Air leaves the suction socket of an arm prosthesis through a valve tube whose inner end faces the wearer's skin. Without a guard, suction draws soft tissue into the tube. Design that guard.

The tube, of PVC, ends in a recess 12.5 mm across and 2 mm deep, measured from its end face; behind the recess the bore is 11.5 mm. Further in, air passes two vent holes of 1.2 mm when leaving, and a ring-shaped gap of 1.7 mm² when it is let back in. The guard must not throttle either flow. It touches skin and sweat all day, and nothing may stand proud of the tube's end. It is fitted once and never removed. Yearly need: 40.

A plain perforated disc does the job. It is 2 mm thick and fills the recess, so it ends flush with the tube, and 12.3 mm across, which leaves 0.1 mm all round for adhesive. The 0.5 mm step at the bottom of the recess supports it when the limb presses on it.

Skin bulges less into small holes, so I use six of 1.5 mm and no large one. Together they open 6 × 1.77 = 10.6 mm², more than four times the 2.3 mm² of the two vents, so the valve sets the flow and some holes may be covered by skin. They sit on a 3.5 mm radius, well inside the 11.5 mm bore, with 2 mm of material between neighbours.

All round edges are chamfered by 0.15 mm for the skin's sake. The disc is sintered in PA12 and vapour-smoothed, which closes the surface against sweat.

The model, in CadQuery:

```python
"""Valve sieve."""

import cadquery as cq

SIEVE_D, SIEVE_T, SIEVE_HOLE_D, SIEVE_HOLES, SIEVE_HOLES_R = 12.5, 2, 1.5, 6, 3.5  # flush in the tube's inner end, so that no skin is drawn into the bore
SLIP = 0.1

result = (
    cq.Workplane("XY")
    .circle(SIEVE_D / 2 - SLIP)
    .extrude(SIEVE_T)
    .faces(">Z")
    .workplane(origin=(0, 0, SIEVE_T))
    .polarArray(SIEVE_HOLES_R, 0, 360, SIEVE_HOLES)
    .hole(SIEVE_HOLE_D)
    .edges("%CIRCLE")
    .chamfer(0.15)
)
```
